At the centre of a robot's turning base, a fixed tube keeps a 30 mm cable loom apart from the grease around it, and the loom must be free to twist by 155° each way. Heights are from the floor of a 57 mm recess, 3 mm deep, in the underside of the base plate: the plate has a 50 mm bore, 13 mm long, open below; a 50 x 65 x 8 lip seal in the turning column runs on the tube from 117 to 125 mm; the column closes in to a 48 mm bore at 132.5 mm. Between plate and seal a reducer's hollow input, 53 mm in bore, spins round the tube at up to 860 rpm, and at the foot a snap-in cable bush needs a 47 mm hole, 8 mm deep. The seal turns at up to 154°/s, and 500 tubes are needed a year.

The outside is nearly settled by the seal and the 53 mm bore round it: 49.94 mm leaves 1.5 mm to the spinning reducer. The bore can be 44.45 mm, which gives the 30 mm loom room to twist and leaves a 2.75 mm wall.

I turn it from thick-walled C45 tube. C45 can be induction-hardened where the lip runs, and that band is then ground, so the lip doesn't wear a track.

A 55 mm collar, 3 mm thick, stops against the floor of the plate's recess. The 0.06 mm of play in the plate's bore is for retaining compound, which also seals the grease. The top tapers to 46.4 mm over 4 mm, so the lip slides on without being cut. The tube ends 130 mm above the datum, 2.5 mm short of where the column closes in. The foot is bored to 47 mm for the bush.

The part in CadQuery (millimetres):

```python
"""Cable tube. Its foot lies at z = 0, 3 mm below the brief's datum; A1_FACE_Z, TUBE_TOP and TUBE_Z are heights above the robot's floor."""

import cadquery as cq

LEAD_IN = 0.5
A1_FACE_Z = 110
NECK_PLATE = 16
TUBE_D, TUBE_BORE, TUBE_TOP, TUBE_COLLAR = 50, 44.45, 224, 55

TUBE_Z = A1_FACE_Z - NECK_PLATE - 3
EDGE_BUSH = (47, 8)
SEAL_LEAD_D = 46.4  # lead-in DIN 3760 on a shaft of 50

length = TUBE_TOP - TUBE_Z
collar_r = TUBE_COLLAR / 2
tube_r = (TUBE_D - 0.06) / 2
bore_r = TUBE_BORE / 2
bush_r, bush_depth = EDGE_BUSH[0] / 2, EDGE_BUSH[1]

outside = [
    (collar_r - LEAD_IN, 0),
    (collar_r, LEAD_IN),
    (collar_r, 3 - LEAD_IN),
    (collar_r - LEAD_IN, 3),
    (tube_r, 3),
    (tube_r, length - 4),
    (SEAL_LEAD_D / 2, length),
]
inside = [
    (bush_r + LEAD_IN, 0),
    (bush_r, LEAD_IN),
    (bush_r, bush_depth),
    (bore_r + LEAD_IN, bush_depth),
    (bore_r, bush_depth + LEAD_IN),
    (bore_r, length - LEAD_IN),
    (bore_r + LEAD_IN, length),
]

result = (
    cq.Workplane("XZ")
    .polyline(outside + inside[::-1])
    .close()
    .revolve(360, (0, 0, 0), (0, 1, 0))
)
```
